A glowing ring round the socket shows drivers the state of an outdoor charger, and this part turns 24 separate LEDs into that ring. It sits in a round recess in the front cover, with the recess's floor and axis as datum: 160.6 mm across at the cover's face, 14 above the floor, and 160.1 at the floor, with a 0.7 rounding in the corner. The floor has a 130 mm hole, through which the cover is lifted off over a fixed dish 129 across, whose face is 4 above the floor. Light comes through 24 slots, 14 long and 7 wide, on a radius of 73.5, from a board 7 mm under the floor. The slots open into the charger's housing, so the ring is bonded to the floor all round with elastic sealant, on both sides of the slots, which holds it and keeps the rain out. Conditions are −35 to +55 °C, rain, sun and IK10 blows; 20,000 rings a year.

To look like one ring, the light of neighbouring LEDs must overlap before it reaches the visible surface. The part is therefore a hollow channel, open at the back. Over the LEDs its front's inner side is 15.7 mm from their board, so a 14 mm slot lights 14 × 15.7 / 7 = 31 mm, while the LEDs are 19 apart. Opal polycarbonate, injection-moulded with a front about 2 mm thick, scatters the rest and is tough; IK10 is to be tested.

The front slopes from the cover's face down to 6 mm above the floor at the inner edge, and so leads the eye and the plug toward the dish. The inner diameter of 130 leaves 0.5 all round for the dish to pass.

Both walls stand on the floor beside the slots and shade none of them. The outer one narrows from R80 to R79.3 at its foot, which clears the rounding in the corner. At the lowest point the rim is cut 0.5 flat, so that the gate's stub does not touch the recess.

CAD program (build123d, mm):

```python
"""Light ring."""

from build123d import *

HEAD_DEPTH = 135
RING_R, RING_INNER_R, RING_INNER_Z = 80, 65, 127
GATE_FLAT = 0.5  # at the ring's lowest point, where the stub of its gate stands
RECESS_Z = 121


def round_corners(sketch, points):
    for x, y, radius in (p for p in points if len(p) == 3):
        fillet(sketch.vertices().sort_by_distance((x, y, 0))[0], radius)


def profile(points, plane=Plane.XY):
    """A polygon; a third number rounds that corner."""
    flat = [p[:2] for p in points]
    clockwise = sum(a[0] * b[1] - a[1] * b[0] for a, b in zip(flat, flat[1:] + flat[:1])) < 0
    with BuildSketch(plane) as sketch:
        Polygon(*(flat[::-1] if clockwise else flat), align=None)
        round_corners(sketch, points)
    return sketch.sketch


outer, inner = HEAD_DEPTH - RECESS_Z, RING_INNER_Z - RECESS_Z
section = [(RING_INNER_R + 0.1, 0), (RING_INNER_R, inner), (RING_R - 1.5, outer, 2), (RING_R, outer), (RING_R - 0.7, 0),
           (RING_R - 2.3, 0), (RING_R - 2.5, outer - 2.9, 1), (RING_INNER_R + 2.1, inner - 1.2, 1), (RING_INNER_R + 2, 0)]
with BuildPart() as part:
    revolve(profile(section, Plane.XZ))
    split(bisect_by=Plane.XZ.offset(RING_R - GATE_FLAT), keep=Keep.BOTTOM)

result = part.part
```
